Connects a meter wire to a coil lead inside a current transformer. Datum: middle of the nest's base; x runs along the nest.

The nest is 20.3 mm long, 10.15 high and 6.15 deep, and its end walls take any pull on the wire. The meter wire, 1.5 to 6 mm², comes in along x from the left, 3.5 mm above the base. Two M3 x 12 screws reach it from above at x -6.5 and -0.5, through holes in the case. They may be taken right out in service. The coil lead, four 0.8 mm strands soldered together, arrives at the right-hand end at the same height, and is joined before the terminal goes into its nest.

It carries 6 A without end, in dry indoor air. Copper wires must not corrode against it. We need 40,000 a year.

A block of free-cutting brass, 20 x 6 x 10 mm, fills the nest with slight play, so it stays put when the screws are out. I saw it from flat bar, drill and tap it, and tin it for the solder and the copper wires.

The wire goes into a blind tunnel, 3.5 mm across and 12.5 mm deep, with a countersunk mouth to gather strands. Both screws press on it there. The tunnel lies low, 3.5 mm above the base, which leaves 4.75 mm of M3 thread above it, over nine turns.

At the other end a separate cup, 2.5 mm across and 4 mm deep, takes the lead's bundle of about 1.9 mm. A web of 3.5 mm parts the two, so solder can't run into the tunnel. Beside a screw hole about 36 mm² of brass is left, which 6 A hardly warms.

CAD program (CadQuery, mm):

```python
"""Terminal. Both screws clamp the meter's wire in a blind tunnel; a web parts it from the cup that the coil's lead is soldered into."""

import cadquery as cq

TERMINAL_L, TERMINAL_W, TERMINAL_H = 20, 6, 10
TUNNEL_D = 3.5
TUNNEL_L = 12.5
TUNNEL_Z = 3.5
FUNNEL_D = 4.8
SOLDER_D, SOLDER_L = 2.5, 4  # cup for the coil's lead
CLAMP_D = 3
CLAMP_XS = (-6.5, -0.5)

terminal = (
    cq.Workplane("XY")
    .box(TERMINAL_L, TERMINAL_W, TERMINAL_H, centered=(True, True, False))
    .faces("<X")
    .workplane(origin=(0, 0, TUNNEL_Z))
    .cskHole(TUNNEL_D, FUNNEL_D, 90, depth=TUNNEL_L)
    .faces(">X")
    .workplane(origin=(0, 0, TUNNEL_Z))
    .hole(SOLDER_D, SOLDER_L)
    .faces(">Z")
    .workplane(origin=(0, 0, 0))
    .pushPoints([(x, 0) for x in CLAMP_XS])
    .hole(CLAMP_D, TERMINAL_H - TUNNEL_Z)
)

result = terminal
```
